A drone's camera head, 38 mm wide and about 50 g, tilts on a motor that this bracket holds, while the bracket itself is rolled by another motor behind. Taking the point where the two axes cross as datum, the roll motor's front face is 39 mm aft and the tilt motor's back face 31 mm to the left; each motor is 23 mm across with a 9 mm pilot, 1.5 mm high, and four M2 threads on a 14 mm circle. The head sweeps 30 mm behind its axis, a cable runs through the roll motor's bore and needs a liner where it leaves, the load is at most 2 N, and 1,000 brackets are made a year within a housing 22 mm high.

With 2 N to carry, strength isn't the question; the two motor faces have to stay square to each other. A strip of 5052-H32, 3 mm thick and 16 high, bent once, does that on edge, where it is stiffest against the head's weight.

I hold the head on one side only. A second arm on the right would balance the roll axis better, but it would add weight and a second bearing to align, and the motor's own bearings carry 50 g easily.

The bar behind lies 36 to 39 mm aft, clear of the head, and ends 10 mm past the roll axis, just beyond its screws. The side arm ends in a round about the tilt axis. Each seat has a 9.2 mm hole for the pilot. Since the pilot is 1.5 mm high, half the thickness remains to grip the cable's liner. The screw holes are drilled in a jig after bending.

The model, in build123d:

```python
"""Yoke."""

import math
from functools import cache
from build123d import *

M2_CLEAR = 2.4
GM_H = 12
GM_HOLES = 14
GM_PILOT = (9, 1.5)
GM_SEAT = GM_PILOT[0] + 0.2
LINK_W = 16
LINK_T = 3
LINK_BEND = 4
BAR_BACK, BAR_END = 39, -10  # the bar's back face, from the pitch axis; its free end, from the roll axis
HEAD_W = 38
ON_BASE = (Align.CENTER, Align.CENTER, Align.MIN)


def rounded(corners):
    """A polygon; a third number rounds that corner."""
    with BuildSketch() as outline:
        Polygon(*[c[:2] for c in corners], align=None)
        for x, y, radius in (c for c in corners if len(c) == 3):
            fillet(outline.vertices().sort_by_distance((x, y, 0))[0], radius)
    return outline.sketch


def slab(sketch, start, end, plane=Plane.XY, mode=Mode.ADD):
    """Extrudes a sketch between two levels of a plane."""
    extrude(plane.offset(start) * sketch, amount=end - start, dir=plane.z_dir, mode=mode)


def rods(d, start, end, places=((0, 0),), plane=Plane.XY, mode=Mode.ADD):
    with Locations(*[plane.location * Pos(x, y, min(start, end)) for x, y in places]):
        Cylinder(d / 2, abs(end - start), align=ON_BASE, mode=mode)


def holes(d, start, end, places=((0, 0),), plane=Plane.XY):
    rods(d, start, end, places, plane, Mode.SUBTRACT)


def span(size, middle=0):
    return middle - size / 2, middle + size / 2


def polar(radius, angle):
    return radius * math.cos(math.radians(angle)), radius * math.sin(math.radians(angle))


def ring(d, count=4, start=45):
    return [polar(d / 2, start + k * 360 / count) for k in range(count)]


ALONG_Y = Plane(origin=(0, 0, 0), x_dir=(-1, 0, 0), z_dir=(0, 1, 0))  # sketch: -x, z
PITCH_BASE, BAR_FRONT = HEAD_W / 2 + GM_H, BAR_BACK - LINK_T  # the pitch motor's base
YOKE_OUT = PITCH_BASE + LINK_T


def yoke_end(length):
    """The arm round the pitch axis, and a length behind it."""
    with BuildSketch() as end:
        Circle(GM_HOLES / 2 + 3.5)
        Rectangle(length, LINK_W, align=(Align.MIN, Align.CENTER))
        Rectangle(4 * length, LINK_W, mode=Mode.INTERSECT)
    return end.sketch


@cache
def make_yoke():
    plan = [(BAR_END, BAR_BACK), (YOKE_OUT, BAR_BACK, LINK_BEND + LINK_T), (YOKE_OUT, 0), (PITCH_BASE, 0), (PITCH_BASE, BAR_FRONT, LINK_BEND), (BAR_END, BAR_FRONT)]
    with BuildPart() as yoke:
        slab(rounded(plan), *span(LINK_W))
        slab(yoke_end(LINK_W), PITCH_BASE, YOKE_OUT, Plane.YZ)
        for plane, start in ((ALONG_Y, BAR_FRONT), (Plane.YZ, PITCH_BASE)):
            holes(GM_SEAT, start, start + LINK_T, plane=plane)
            holes(M2_CLEAR, start, start + LINK_T, ring(GM_HOLES), plane)
    return yoke.part


result = make_yoke()
```
